Water can climb a lifting screw and enter the electronics tub of a mower. We need a seal between the tub's floor and the gear motor that stands on it; 30,000 a year.

Datum: the screw's axis. The floor has an 11 mm hole there. The motor's flat face is 32 wide and 46 long, from 14.5 in front of the axis to 31.5 behind it. Round the screw a collar, 10.8 mm across, stands 1 mm down from this face. Four screws come up through the floor at 9 left and right, 8 in front and 25 behind. Round each one a pad, 5.4 mm across and 1.3 high, stands on the floor, and the motor seats on these pads, so the gap is always 1.3 mm.

The seal must close on moulded plastic that isn't perfectly flat, and stay springy for years outdoors.

The pads fix the gap at 1.3 mm, so the screws can't overload the seal and its thickness alone sets the squeeze. A 2 mm sheet is pressed by 0.7 mm, or 35%. That follows an uneven moulded floor and asks little force of small screws through a plastic floor.

Closed-cell EPDM foam fits: it is soft, takes up no water and stands weather. Solid rubber of the same thickness would need far more force to close.

The outline is the motor's own, 32 x 46 mm with 3 mm corners, so the foam is pressed over its whole area. The middle hole matches the 11 mm in the floor and clears the motor's collar by 0.1 all round. The four others are 5.8 mm, 0.2 larger than the pads all round, so that no foam gets caught on top of a pad and lifts the motor. At least 3.6 mm of foam remain outside them.

A flat sheet with round holes is cut in one stroke on a steel-rule die.

CAD program (OpenSCAD, mm):

```openscad
// Lift gasket. Between the lift motor and the floor.

$fn = 96;

GASKET_SHEET = 2;
SMALL_GASKET_STOP = 5.4;
LEAD_HOLE = 11;
LIFT_MOTOR_HOLES = [for (x = [-25, 8], y = [-9, 9]) [x, y]];

LIFT_GASKET = [32, 46];
LIFT_GASKET_RADIUS = 3;
LIFT_GASKET_CENTRE = [0, -8.5];

eps = 0.01;

module oblong(size, r) {
    offset(r = r)
        square([size.x - 2 * r, size.y - 2 * r], center = true);
}

module hole(at, d) {
    translate([at.x, at.y, -eps])
        cylinder(d = d, h = GASKET_SHEET + 2 * eps);
}

difference() {
    linear_extrude(GASKET_SHEET)
        translate(LIFT_GASKET_CENTRE)
            oblong(LIFT_GASKET, LIFT_GASKET_RADIUS);

    hole([0, 0], LEAD_HOLE);
    for (p = LIFT_MOTOR_HOLES)
        hole([-p.y, p.x], SMALL_GASKET_STOP + 0.4);
}
```
